Design the inner tub of the robot's taller cabin. It carries 10 kg, must take a box 280 × 360 × 200 mm and let a 280 mm bottle stand, and is wiped out daily. We build 3,000 a year.

Zero is the floor under the robot's middle; x right, y rear, z up. The room is bounded by side plates at x = ±166, a roof at z = 938 and a sheet floor at z = 597. On that floor lie two foam strips 7.5 thick, 40 wide and 260 long, at x = ±116. The front edge ends inside a rim whose inner face is at y = −209 and, beyond x = ±127, curves back with a radius of 47; its opening is 324 wide, from z = 612 to 923. Two ledges on that face, 180 wide and 6 deep, hold the tub's mouth between z = 600.8 and 926.2.

A back plate at y = 208 has screw holes at x = ±88, z = 636 and 891. A camera with a 30 mm lens looks in at x = 0, z = 836; it is screwed on at x = ±23 from a seat at y = 208.

A seamless tub is easiest to wipe, so this is one ABS moulding, 3 mm thick, its long inner corners rounded to a radius of 22 at the mouth and 18 at the back. Left sharp, the edge all round the back wall would hold dirt and weaken the moulding, so it has a radius of 5 inside and 8 outside, which keeps the wall at 3 mm.

A tub this deep needs draft to leave its core. I give every wall 0.6 degrees. Inside, the width falls from 324 at the mouth to 316 at the back, and the height from 319 to 311, so both box and bottle fit. Outside, at least 0.9 mm stays free to each side plate.

The floor rests on the foam strips, which take up its slope and pass the 100 N of cargo to the sheet below. Four bosses reach 8 mm from the back wall to the back plate and take its screws. Two smaller ones hold the camera, whose lens enters through a 30.5 mm hole and ends about flush with the wall, clear of the goods.

The part in build123d (millimetres):

```python
"""Upper liner."""

import math
from build123d import *

WIDTH, DEPTH, HEIGHT = 420, 490, 1000
TOWER_W = 414
CORNER_R = 80
WALL = 3
DRAFT = 1
LONG_DRAFT = 0.6  # on deep faces that must look level
SIDE = TOWER_W / 2
FLAT_X = SIDE - CORNER_R  # where the flat front runs into the corners
JAMB_Y = -172
NOSE_Y = -212
NOSE_R = 50
CABIN_D, CABIN_W, CABIN_R = 409, 320, 22
UPPER_CABIN = (606, 315)
CABIN_BACK = NOSE_Y + CABIN_D
CABIN_BACK_R = 5  # inside, all round the back wall; outside it is larger by the wall
CABIN_FLARE = CABIN_D / 2 * math.tan(math.radians(LONG_DRAFT))
LINER_BOSS_X, LINER_BOSS_IN, CAMERA_DROP, CAMERA_D, CAMERA_PITCH = 88, 30, 85, 30, 46
BACK_Y = 208
SMALL_BOSS = (6.4, 2.3)
LARGE_BOSS = (7.6, 2.8)
UP = (0, 0, 1)
RIGHT = (1, 0, 0)
AFT = (0, 1, 0)
BOTH = (-1, 1)
UNDER = (Align.CENTER, Align.CENTER, Align.MAX)


def tan(degrees):
    return math.tan(math.radians(degrees))


def facing(x, y, z, way=UP, row=None):
    """A plane through a point that looks along way; its x is row, else the robot's x, or y on the side faces."""
    return Plane((x, y, z), x_dir=row or (AFT if way[0] else RIGHT), z_dir=way)


def seat(x, y, z, way=UP):
    return facing(x, y, z, way).location


def liner_seats(cabin):
    floor, height = cabin
    return [seat(s * LINER_BOSS_X, BACK_Y, z, AFT) for s in BOTH for z in (floor + LINER_BOSS_IN, floor + height - LINER_BOSS_IN)]


def camera_seats(cabin):
    return [seat(s * CAMERA_PITCH / 2, BACK_Y, sum(cabin) - CAMERA_DROP, AFT) for s in BOTH]


def pad(plane, width, height, depth, radius=0, taper=0):
    with BuildPart() as solid:
        with BuildSketch():
            if 2 * radius >= min(width, height):
                SlotOverall(max(width, height), min(width, height), rotation=90 * (height > width))
            elif radius:
                RectangleRounded(width, height, radius)
            else:
                Rectangle(width, height)
        extrude(amount=depth, taper=taper)
    return plane.location * solid.part


def block(xs, ys, zs):
    """A box between two values on each axis."""
    return Solid.make_box(*(abs(b - a) for a, b in (xs, ys, zs)), Plane((min(xs), min(ys), min(zs))))


def ahead_of(y):
    return block((-WIDTH, WIDTH), (-DEPTH, y), (0, 2 * HEIGHT))


def bosses(seats, size, length, deep, within=None):
    """Adds drafted screw bosses that reach from their seats back to a wall, and cores their pilots."""
    outside, pilot = size
    posts = [place * Pos(0, 0, -length) * Solid.make_cone(outside / 2 + length * tan(DRAFT), outside / 2, length) for place in seats]
    add([post & within for post in posts] if within else posts)
    with Locations(*seats):
        Cone(pilot / 2 - deep * tan(LONG_DRAFT), pilot / 2, deep, align=UNDER, mode=Mode.SUBTRACT)


def through(seats, d, reach=6):
    """Cuts holes through a sheet that lies on either side of the seats."""
    with Locations(*seats):
        Cylinder(d / 2, 2 * reach, mode=Mode.SUBTRACT)


def nose(inset, z0, z1):
    """The plan of the rim round the tub's mouth, set in by inset: flat in front, round at the corners."""
    return pad(facing(0, 0, z0), 2 * (FLAT_X + NOSE_R - inset), -2 * (NOSE_Y + inset), z1 - z0, NOSE_R - inset)


def liner_body(cabin, grow):
    floor, height = cabin
    more = 2 * (CABIN_FLARE + grow)
    with BuildPart() as body:
        add(pad(facing(0, NOSE_Y, floor + height / 2, AFT), CABIN_W + more, height + more, CABIN_D + grow, CABIN_R + grow, LONG_DRAFT))
        fillet(body.faces().sort_by(Axis.Y)[-1].edges(), CABIN_BACK_R + grow)
    return body.part


cabin = UPPER_CABIN

with BuildPart() as tub:
    add(liner_body(cabin, WALL))
    add([liner_body(cabin, 0), ahead_of(JAMB_Y) - nose(WALL + 0.1, 0, HEIGHT)], mode=Mode.SUBTRACT)
    bosses(liner_seats(cabin), LARGE_BOSS, 9, 9)
    with Locations(seat(0, BACK_Y, cabin[0] + cabin[1] / 2, AFT)):  # the stub of the sprue bears on the back plate
        Cone(3.2, 3, 9, align=UNDER)
    bosses(camera_seats(cabin), SMALL_BOSS, 9, 8)
    through([seat(0, CABIN_BACK, sum(cabin) - CAMERA_DROP, AFT)], CAMERA_D + 0.5)

result = tub.part
```
